Housing for the height release of a boat seat post, 15,000 a year. Distances are from the post's axis; heights are from the latch pin's axis.
- Rings a fixed 73 mm tube, whose top is at +13 mm.
- The 12 mm latch pin slides out 5.9 mm. A clip on it must come to rest at 39.4 mm. Its 16.4 mm spring needs a seat at 62 mm.
- A 25 mm wide lever turns on a 5 mm pin at 69 mm, height -15 mm. After 21 degrees its two toes, 21.5 mm apart, arrive at 54 mm, height -8 mm, and must stop there.
- Opposite the latch, a screw in the tube has a head 15 mm across and 4 mm high, seated at 35.7 mm. It is to hold the housing.
- Loads: 870 N at the lever's pin; 190 N across the latch pin's tail.
- Sun, salt spray, bare hands.

This shape joins a ring, a spring seat, a bearing and two stops, so I mould it in one piece from black PA6-GF30, which doesn't corrode.

The ring is 38 mm tall with a wall just over 3 mm. The screw's head sits in a 15.3 mm hole, about flush with the outside, and holds the collar both up and round.

Towards the latch the ring grows into a housing that is open below, where spring and clip go in. The ring's own outer face stops the clip. A 3 mm wall at 62 mm backs the spring and steadies the pin's tail in a 12.4 mm hole. Two ribs above the toes end the lever's swing.

The cheeks beside the lever are about 5 mm thick at the pivot. Its hole is 4.95 mm, for a press fit, and blind on one side, so one cheek stays plain. There the hole is 3.4 mm deep: 435 / (5 x 3.4) = 26 MPa.

CAD program (CadQuery, mm):

```python
"""Collar."""

from math import radians, tan
import cadquery as cq

MOULD_DRAFT = 0.6
TUBE_D, TUBE_TOP = 73, 243
INNER_D = 60
KEY_HEAD_D = 15
LATCH_Z = 230
LATCH_D = 12
COLLAR_R, COLLAR_H, COLLAR_WALL, NOSE_X, NOSE_W, NOSE_FLARE, LEDGE = 40.2, 38, 3, 75, 34, 13.5, 1.5
COLLAR_TOP = TUBE_TOP - LATCH_Z
WALL_X, STOP_Z = 62, -8  # the spring's seat, and the ribs that stop the lever
LEVER_W = 25
LEVER_WALL = 2.5
PIVOT_X = 69
PIVOT_Z = -15
PIVOT_END = 16.5
PIVOT_D = 5
CLIP_X = 39.4


def lean(height, angle=MOULD_DRAFT):
    return height * tan(radians(angle))


COLLAR_FOOT = cq.Plane.XY(origin=(0, 0, COLLAR_TOP - COLLAR_H))


def nose_plan(inset, end):
    """The lever housing's outline, from the post's axis out to end."""
    root, tip = (NOSE_W / 2 - inset + lean(NOSE_X - x, NOSE_FLARE) for x in (0, end))
    return cq.Sketch().polygon([(0, -root), (end, -tip), (end, tip), (0, root), (0, -root)])


def lever_slot():
    low, half, wall = COLLAR_TOP - COLLAR_H, LEVER_W / 2 + 0.3, WALL_X + COLLAR_WALL
    side = (
        cq.Workplane("XZ")
        .polyline([
            (wall - 4, low),
            (NOSE_X + 5, low),
            (NOSE_X + 2, COLLAR_TOP),
            (wall - lean(COLLAR_TOP - STOP_Z), COLLAR_TOP),
            (wall, STOP_Z),
            (wall - 3, STOP_Z),
        ])
        .close()
        .extrude(LEVER_W, both=True)
    )
    front = (
        cq.Workplane("YZ")
        .polyline([
            (-half - lean(COLLAR_H), low),
            (half + lean(COLLAR_H), low),
            (half, COLLAR_TOP),
            (-half, COLLAR_TOP),
        ])
        .close()
        .extrude(2 * NOSE_X, both=True)
    )
    return side.intersect(front)


def collar_holes():
    """For the latch, the key screw and the pivot pin; the last is blind on the +Y side."""
    latch = cq.Workplane("YZ", origin=(INNER_D / 2, 0, 0)).circle(LATCH_D / 2 + 0.2).extrude(TUBE_D)
    key = cq.Workplane("YZ", origin=(-INNER_D / 2, 0, 0)).circle(KEY_HEAD_D / 2 + 0.15).extrude(-TUBE_D)
    pivot = (
        cq.Workplane("XZ", origin=(PIVOT_X, PIVOT_END, PIVOT_Z))
        .circle(PIVOT_D / 2 - 0.025)
        .extrude(2 * TUBE_D)
    )
    return [latch, key, pivot]


def spring_seat():
    """The spring's seat and two ribs, which widen upwards from STOP_Z."""
    face, rise = WALL_X + lean(-STOP_Z), COLLAR_TOP - STOP_Z
    seat = (
        cq.Workplane("XZ")
        .polyline([
            (face, STOP_Z),
            (face + 2 * COLLAR_WALL, STOP_Z),
            (face + 2 * COLLAR_WALL, COLLAR_TOP),
            (face - lean(rise), COLLAR_TOP),
        ])
        .close()
        .extrude(TUBE_D / 2, both=True)
    )
    half = (LEVER_WALL - 0.3) / 2
    for y in (-(LEVER_W - LEVER_WALL) / 2, (LEVER_W - LEVER_WALL) / 2):
        rib = (
            cq.Workplane("YZ", origin=(WALL_X - 32, 0, 0))
            .polyline([
                (y - half, STOP_Z),
                (y + half, STOP_Z),
                (y + half + lean(rise), COLLAR_TOP),
                (y - half - lean(rise), COLLAR_TOP),
            ])
            .close()
            .extrude(34)
        )
        seat = seat.union(rib)
    return seat


below = COLLAR_H - COLLAR_TOP
hollow_plan = (
    nose_plan(COLLAR_WALL, WALL_X + COLLAR_WALL)
    .push([cq.Location((0, 0, 0), (0, 0, 1), 180)])
    .circle(CLIP_X - lean(below) - 0.05, mode="s")
    .reset()
    .vertices()
    .fillet(1)
    .reset()
)
hollow = (  # open below
    cq.Workplane(COLLAR_FOOT)
    .placeSketch(hollow_plan)
    .extrude(COLLAR_H - COLLAR_WALL, taper=MOULD_DRAFT)
    .cut(spring_seat())
)

collar_plan = (
    nose_plan(0, NOSE_X)
    .circle(COLLAR_R)
    .clean()
    .vertices("<X")
    .fillet(40)
    .reset()
    .vertices(">X")
    .fillet(2.5)
    .reset()
)
collar = (
    cq.Workplane(COLLAR_FOOT)
    .placeSketch(collar_plan)
    .extrude(COLLAR_H, taper=MOULD_DRAFT)
    .faces(">Z")
    .edges()
    .fillet(1.2)
)
bore = cq.Solid.makeCone(
    TUBE_D / 2 + 0.17 + lean(COLLAR_H, 0.5),
    TUBE_D / 2 + 0.17,
    COLLAR_H,
    pnt=cq.Vector(0, 0, COLLAR_TOP - COLLAR_H),
)
collar = collar.cut(cq.Workplane(obj=bore))
for tool in [hollow, lever_slot(), *collar_holes()]:
    collar = collar.cut(tool)

# the ledge behind the lever
ledge = cq.Workplane("XY", origin=(WALL_X + COLLAR_WALL, 0, COLLAR_TOP)).box(2 * LEDGE + 0.6, LEVER_W, 2 * LEDGE)
result = collar.cut(ledge)
```
